A drone's battery slides forward until its power connector mates, and a latch then drops behind it. A small pad goes between the battery's front and the fixed face round the connector. It has to keep drips from above off the contacts and push the battery back against the latch, so that it does not rattle.

- Fixed face: 15 mm wide and 8.3 mm high up to the battery lid's underside. Measure from the middle of its lower edge.
- Connector opening in that face: 10.3 mm wide, from the lower edge up to 5.6 mm. The battery's half, 9.9 mm wide, passes through the pad's plane.
- Gap between the faces with the battery back against the closed latch: 1.1 mm.
- The battery is changed after every flight of about 8 minutes. The pad stays in the drone, glued to the fixed face.
- Needed: 300 a year, for -5 to 60 °C.

The pad must be a spring and a seal in a 1.1 mm gap, which calls for soft foam. It is 1.5 mm thick, so behind the closed latch it stays squeezed by 0.4 mm, or 27%, and it pushes the battery back.

Drips come from above, so the shape is an upside-down U. A bar 2.5 mm high lies over the connector and a leg 2.15 mm wide runs down each side. The bottom is open, because the connector's opening reaches the lower edge of the face.

The cut-out is 10.7 mm wide and 5.8 mm high. That clears the battery's half of the connector by 0.4 mm on each side, so the foam is not dragged into the contacts. Outside, the pad matches the 15 x 8.3 mm face. A laser cuts it from sheet, with 0.5 mm corners. How long the foam keeps its spring over many battery changes has to be tested.

The part in FreeCAD (millimetres):

```python
"""Battery pad. Foam round the plug: it sheds drips and presses the pack back on its latch."""

import FreeCAD as App
import Part
from FreeCAD import Vector

PACK_H = 21
XT30_W = 9.9
XT30_H = 5.2
XT30_Z = 15.5
XT30_FLOAT = 0.2
SEAT_Z, SEAT_TOP = XT30_Z - XT30_H / 2 - XT30_FLOAT, XT30_Z + XT30_H / 2 + XT30_FLOAT
PAD_T = 1.5
NOSE_W = 15


def rounded_box(w, h, y, r):
    box = Part.makeBox(w, h, PAD_T, Vector(-w / 2, y, 0))
    return box.makeFillet(r, [e for e in box.Edges if e.BoundBox.ZLength > PAD_T / 2])


pad = rounded_box(NOSE_W, PACK_H - SEAT_Z, 0, 0.5)
plug_h = SEAT_TOP + 0.2 - SEAT_Z
plug = rounded_box(XT30_W + 0.8, 2 * plug_h, -plug_h, 0.5)

result = pad.cut(plug)
Part.show(result)
```
